The main spring of a switch drive is squeezed along a guide rod. At its fixed end, a rocking piece must take the spring's push and let the rod slide through.

- It rocks 13° to each side in two 30 mm holes. They are in steel plates 7.94 and 6.35 mm thick, whose inner faces are 60 mm apart.
- The steel rod is 16 mm in diameter. It crosses the rocking axis midway between the plates and slides in and out by up to 80 mm each time the switch is thrown.
- The spring ends in a steel seat 56 mm across, square to the rod. The seat's face must lie 10 mm from the rocking axis.
- The push peaks at 1,830 N.
- The piece must stay in place along its axis while the spring works.
- Nobody greases it on a schedule, and moisture may condense on it.
- Yearly need: 300.

Two motions meet here, a rocking of 26° and a slide of 80 mm, both on steel and with no planned greasing. Bronze CuSn12 can serve as the bearing for both, so no bushes are needed.

The piece is a round bar, turned to 29.8 mm for 0.2 mm of play in the plates, then milled and cross-drilled. It is 75.9 mm long and reaches right through both plates. The thinner one bears with 915 / (29.8 x 6.35) = 4.8 MPa.

A flat 10 mm from the axis gives the spring's seat a square face. On a round surface the seat would touch along a line only and could tilt. The flat is 58 mm long and ends in shoulders, which hold the 56 mm seat between them with 1 mm on each side. The ends stay round and turn in the plates.

The rod passes through a 16.5 mm hole, some 25 mm long. It also keeps the trunnion from sliding out of the plates, so no clips are needed.

CAD program (FreeCAD, mm):

```python
"""Trunnion. Rocks about X in the two steel plates; the spring's guide rod slides through it."""

import FreeCAD as App
import Part
from FreeCAD import Vector

LINK = 7.94
LEAD_IN = 1
PIN_PLAY = 0.2
TRUNNION_D = 30
TRUNNION_FLAT = 10
ROD_HOLE = 16.5
YOKE_GAP = 60
SPRING_OD = 56
TRUNNION_SEAT = SPRING_OD + 2


def rims(part, d):
    """The full circles of diameter d."""
    return [e for e in part.Edges
            if isinstance(e.Curve, Part.Circle) and e.isClosed() and abs(2 * e.Curve.Radius - d) < 0.01]


def trunnion_blank():
    d = TRUNNION_D - PIN_PLAY
    length = YOKE_GAP + 2 * LINK
    bar = Part.makeCylinder(d / 2, length, Vector(-length / 2, 0, 0), Vector(1, 0, 0))
    return bar.makeChamfer(LEAD_IN, rims(bar, d))


part = trunnion_blank()
seat = Part.makeBox(TRUNNION_SEAT, 40, TRUNNION_D - TRUNNION_FLAT,
                    Vector(-TRUNNION_SEAT / 2, -20, -TRUNNION_D))
part = part.cut(seat)
rod_hole = Part.makeCylinder(ROD_HOLE / 2, 40, Vector(0, 0, -20))
part = part.cut(rod_hole)

result = part.removeSplitter()
Part.show(result)
```
